- One long side of the rectangular plinth that carries an instrument's head above its cabinet. The plinth shows as a dark band between the two.
- Datum: x from the middle, y from the front face rearward, z from the ground; the other side is mirrored.
- Below: cabinet deck, top at z 678, backed by a steel rail from x 108.5 to 158.5. Above: head floor, underside at z 703.
- The plinth runs from y 30 to y 420; cross members of 25 mm square tube join at both corners.
- Two M6 head bolts pass down at x 117.5, y 160 and 380, each in a 12 mm steel sleeve.
- Room: on the right, a pipe passage reaches x 97 inside the plinth; on the left, air vents start at x −133 outside it.
- Load: about 60 kg of head and goods (estimate), shared by two sides.
- 1,200 a year.

The side fills the 25 mm between deck and head floor, so 25 mm square tube with 2 mm walls fits without packing. It is S235, sawn, welded into the head frame and powder coated with it.

Placed at x 105 to 130, it lies almost wholly over the rail under the deck, so the head's weight goes down into the rail and the deck is hardly bent. Half of 590 N on two 2 mm walls 340 mm long is 0.2 MPa. The position also leaves 8 mm to the pipe passage and 3 mm to the vents.

Both ends are mitred at 45°, 390 mm long outside and 340 mm inside. The corners then close without an open tube end, which matters on a part that stays in view.

Two 12.2 mm holes go through top and bottom walls for the bolts' sleeves. They leave 4.4 mm to the upright walls inside, and the rear one ends 9 mm before the mitre begins.

CAD program (CadQuery, mm):

```python
"""Plinth side; the origin is the tube's middle, which lies at x 117.5, y 225, z 690.5 in the instrument."""

import cadquery as cq

POST = 25
TUBE_WALL = 2
PLINTH_HALF, PLINTH_Y = 130, (30, 420)
HEAD_BOLTS = [(s * (PLINTH_HALF - POST / 2), y) for s in (1, -1) for y in (160, 380)]
PLINTH_SLEEVE = (7, 12)


def box_section(w, h, wall, length):
    outer = cq.Workplane("XY").box(w, length, h).edges("|Y").fillet(1.5 * wall)
    inner = cq.Workplane("XY").box(w - 2 * wall, length, h - 2 * wall).edges("|Y").fillet(wall / 2)
    return outer.cut(inner)


def plinth_tube(length):
    """Mitred at both ends; its long side lies toward +x."""
    h, w = length / 2, POST / 2
    mitre = (
        cq.Workplane("XY")
        .polyline([(w + 1, -h - 1), (w + 1, h + 1), (-w - 1, h - POST - 1), (-w - 1, POST + 1 - h)])
        .close()
        .extrude(POST, both=True)
    )
    return box_section(POST, POST, TUBE_WALL, length).intersect(mitre)


sleeves = (
    cq.Workplane("XY")
    .pushPoints([(0, y - sum(PLINTH_Y) / 2) for x, y in HEAD_BOLTS if x > 0])
    .circle((PLINTH_SLEEVE[1] + 0.2) / 2)
    .extrude(POST, both=True)
)

result = plinth_tube(PLINTH_Y[1] - PLINTH_Y[0]).cut(sleeves)
```
